Air ducts in an oval transformer coil are 10 mm deep at front and back and taper to nothing round the corners. There the outer winding needs support, or it sags into the duct as it is wound.

A duct's corner lies between two arcs of equal radius whose centres are 10 mm apart, front to back. Three ducts have radii of 15, 25 and 37.2 mm. In each corner a 9 mm rod already stands where the gap is 9 mm wide. Design a second support, further round toward the side.

- One part for all three ducts, 12 places a coil, three coils a transformer: 72,000 a year.
- The coil is 420 mm high and must be supported over its full height.
- Air must still rise past it.
- It goes in before the outer winding, which is wound taut; the coil is varnished afterwards.
- Up to 190 °C, between live windings.

A round rod needs no shaping to a tapering gap: it touches both sides where the gap equals its diameter, whatever the arc's radius. That lets one part serve all three ducts. It doesn't find that place by itself: there is no gap until the outer winding is on, and the taut winding pushes the rod toward the wide end. So each rod is first taped in its place on the winding inside it.

The diameter is set by the tightest corner, of 15 mm radius. A 5.5 mm rod there clears the 9 mm rod by about 0.5 mm; a 6 mm rod would run into it. In the three ducts it stands roughly 42 to 50° round the corner, where the thicker rod gives no support.

Pultruded GRP in a high-temperature resin insulates and stays stiff at 190 °C. It comes as stock rod, so the only work is sawing to 420 mm, the coil's height. The section is constant and the ends are plain, since the taut winding grips the rod along its whole length and the varnish holds it afterwards.

The model, in build123d:

```python
"""Thin corner rod."""

from build123d import *

LAYER_TURNS = (32, 32, 32, 30)  # HV, with a duct after the second layer
TURN_PITCH = 12
CORNER_RODS = {"Corner rod": 9, "Thin corner rod": 5.5}  # diameters; a pair carries the windings round each corner of the three outer ducts
LAYER_PITCHES = [turns + 1 for turns in LAYER_TURNS]  # a helix takes one pitch more than its turns
WINDING_H, PACKING_H = LAYER_PITCHES[0] * TURN_PITCH, TURN_PITCH
COIL_H = WINDING_H + 2 * PACKING_H
name = "Thin corner rod"

with BuildPart() as rod:
    Cylinder(CORNER_RODS[name] / 2, COIL_H)

result = rod.part
```
